A 24 mm ball bearing sits flush in the top of an aluminium plate, and this cover keeps it from climbing out. With the bearing's axis as datum, the cover lies in the window of a base part: x from -41 to 47, y from -36 to 48, with one corner cut off between (47, 30) and (31, 48) and the others rounded to 5.5 mm. The plate beneath ends at y = 34. A 12 mm spindle passes through, and its crank sweeps a circle of 29 mm radius, 2.5 mm above the plate. The bearing is a press fit, so the cover sees only a small upward force. It works in vacuum at 15 to 60 °C and is wiped with alcohol; 150 a year.

The height decides this part: only 2.5 mm lies between plate and crank. A 2 mm sheet of 304 leaves 0.5 mm under the crank, is stiff enough for a part that carries almost nothing, and needs no coating in vacuum. The laser cuts it in one go, with no bend and no thread.

The centre hole is 21 mm, so it covers 1.5 mm of the bearing's outer ring all round and stays off the inner ring and the spindle.

Screw heads would stand in the crank's path if they were close in. I put four M3 button heads at (±34, 10) and (±34, -28). The nearest is 35 mm from the axis, so its head clears the 29 mm circle by over 3 mm. The outline follows the window with a gap of 0.5 mm.

The part in build123d (millimetres):

```python
"""Retainer."""

from build123d import *

Z = Vector(0, 0, 1)
FROM_FOOT = (Align.CENTER, Align.CENTER, Align.MIN)
CLEAR = {3: 3.4, 4: 4.5, 5: 5.5, 6: 6.6}
BEARINGS = {624: (4, 13, 5), 686: (6, 13, 5), 608: (8, 22, 7), 6901: (12, 24, 6)}
SHOULDERS = {number: across - 3 for number, (_, across, _) in BEARINGS.items()}
BASE_WINDOW = [(-41, 48, 5.5), (-41, -36, 5.5), (47, -36, 5.5), (47, 30, 5.5), (31, 48, 5.5)]
RETAINER_T, RETAINER_SCREWS = 2, [(x, y) for x in (-34, 34) for y in (-28, 10)]


def outline(corners, mode=Mode.ADD):
    """Adds a polygon to the sketch, rounded at the corners that have a radius."""
    with BuildSketch() as shape:
        area = sum(a[0] * b[1] - a[1] * b[0] for a, b in zip(corners, corners[1:] + corners[:1]))
        Polygon(*[c[:2] for c in corners[::1 if area > 0 else -1]], align=None)
        for u, v, radius in (c for c in corners if len(c) == 3):
            fillet(shape.vertices().sort_by_distance((u, v))[0], radius)
    add(shape.sketch, mode=mode)


def holes(mouths, way, d, depth, sink=0):
    """Holes that run from their mouths along way, countersunk to the diameter sink."""
    with Locations(*[Plane(mouth, z_dir=way) for mouth in mouths]):
        Cylinder(d / 2, depth, align=FROM_FOOT, mode=Mode.SUBTRACT)
        if sink:
            Cone(sink / 2, d / 2, (sink - d) / 2, align=FROM_FOOT, mode=Mode.SUBTRACT)


with BuildPart() as retainer:
    with BuildSketch():
        outline(BASE_WINDOW)
        offset(amount=-0.5)
    extrude(amount=RETAINER_T)
    holes([(0, 0)], Z, SHOULDERS[6901], RETAINER_T)
    holes(RETAINER_SCREWS, Z, CLEAR[3], RETAINER_T)

result = retainer.part
```
